- The face of a 12 t vehicle stand that meets the axle or frame.
- Datum: centre of the underside; mm, z up.
- Boss below, joined for life: a flange 65 across bears on the underside; a step 43.7 across rises to z 6; a spigot 19.8 across rises to z 15.9, its top edge bevelled 5 for a weld.
- Two steel lips, 11.1 thick and 12.7 high, stand on the ends and keep an axle from sliding off. At least 80 must be free between them.
- Load: 118 kN, either on the middle or shared by the two lips.
- Nothing limits the outline, but the stand is carried by hand.
- 3,000 a year, used wet and gritty.

A wide frame member rests on the lips alone, and this case sets the thickness. Each lip takes 59 kN, 17.4 mm outside the flange. The moment is 1.03 kNm on a section of 73 × 15.9 mm, which gives 335 MPa. S355 yields at 355 MPa, so there is little in hand. Inside the flange's edge the welded boss shares the bending.

No stock flat bar is 73 mm wide, so the part is cut to that width from 16 mm plate, 111 mm long. That leaves 88.8 mm between the lips. The 73 mm width also leaves 4 mm beside the flange for its weld.

Underneath, a milled recess 44 mm across and 6 mm deep takes the boss's step. A 20 mm hole takes the spigot. On top it is countersunk to 26 mm, so the ring weld has a groove to fill and ends flush, with no bead under the axle.

The model, in FreeCAD:

```python
"""Saddle plate."""

import FreeCAD as App
import Part
from FreeCAD import Vector

SADDLE_L, SADDLE_W, SADDLE_T = 111, 73.025, 15.875
PLUG_HOLE, PLUG_SINK = 20, 26
RECESS_D, STEP_H = 44, 6  # the boss's step sits in a recess under the plate

plate = Part.makeBox(
    SADDLE_L, SADDLE_W, SADDLE_T, Vector(-SADDLE_L / 2, -SADDLE_W / 2, 0)
)
hole = Part.makeCylinder(PLUG_HOLE / 2, SADDLE_T)

# groove for the ring weld
sink_depth = (PLUG_SINK - PLUG_HOLE) / 2  # 90 degree countersink
sink = Part.makeCone(
    PLUG_HOLE / 2, PLUG_SINK / 2, sink_depth, Vector(0, 0, SADDLE_T - sink_depth)
)

recess = Part.makeCylinder(RECESS_D / 2, STEP_H)

result = plate.cut(hole).cut(sink).cut(recess).removeSplitter()
Part.show(result)
```
